When a user presses the frame of a chip socket, this part turns that push into a lift of the plate under the chip. Sizes in mm from the axis of its pin.

- Pin: diameter 1.0, fixed, horizontal. The part turns freely on it in a slot 1.5 wide.
- Frame: a rib with a flat underside 1.6 above the axis, from 2.0 to 4.9 outward. It descends 1.6, with up to 14 N on this part.
- Plate: flat underside, also 1.6 above the axis at rest, on the inward side. It must rise at least 2.8 and less than 3.5.
- Room: a wall 4.0 outward and a sliding post 6.6 inward at rest; from 5.0 inward, a ledge 0.2 below the axis.
- Air up to 105 °C, thousands of presses.
- 20,000 a year.

The lift must be about twice the push, within 6.6 mm on one side and 4.0 mm on the other. Arms of 2.6 and 6 mm do it. The short arm swings evenly about the horizontal, 2 × asin(0.8 / 2.6) = 36°, and the long arm's finger rises 3.27 mm. Play at the pin takes that to about 3.1 mm.

Both ends are round, because they roll and slide on flat faces: 0.8 mm radius under the rib and 0.6 mm under the plate. The short arm leaves the hub low, so the rib touches only its knob. A 0.4 mm fillet eases the corner between them.

It is a flat PEI moulding, 1.2 mm thick for the 1.5 mm slot, with a 1.1 mm eye along the pull. The stress is highest where the short arm leaves the hub, 1.55 mm deep and up to 1.0 mm from the load: 14 × 1.0 / (1.2 × 1.55² / 6) = 29 MPa, low for PEI.

The model, in build123d:

```python
"""Lever, drawn lying flat: the pin's axis is z, x points outward and y is up in the socket."""

from math import asin, degrees, sqrt
from build123d import *

STROKE = 1.6
PLAY = 0.1
SEAT_Z = 11.6
PLATE_T = 1.2
PIVOT_Z = 8.8
AXLE_D = 1
LEVER_T, SHORT_ARM, LONG_ARM, HUB_R, KNOB_R, FINGER_R, THROAT_R = 1.2, 2.6, 6, 1.4, 0.8, 0.6, 0.4
PLATE_Z = SEAT_Z - PLATE_T
SWING = 2 * degrees(asin(STROKE / 2 / SHORT_ARM))


def arm(*ends):
    """The outline round two circles, each given by its place and radius."""
    with BuildSketch() as hull:
        for place, radius in ends:
            with Locations(place):
                Circle(radius)
        make_hull()
    return hull.sketch


rise = PLATE_Z - FINGER_R - PIVOT_Z
finger, knob = Pos(-sqrt(LONG_ARM ** 2 - rise ** 2), rise), Rot(Z=SWING / 2) * Pos(SHORT_ARM, 0)
heel = Rot(Z=SWING) * Pos(0, FINGER_R - HUB_R)  # the short arm starts low, so that the frame's rib meets only its knob
with BuildPart() as lever:
    with BuildSketch() as profile:
        add(arm((Pos(), HUB_R), (finger, FINGER_R)))
        add(arm((heel, FINGER_R), (knob, KNOB_R)))
        fillet(profile.vertices().sort_by_distance((Rot(Z=SWING) * Pos(HUB_R, 0)).position)[0], THROAT_R)
        Circle((AXLE_D + PLAY) / 2, mode=Mode.SUBTRACT)
    extrude(amount=LEVER_T / 2, both=True)

result = lever.part
```
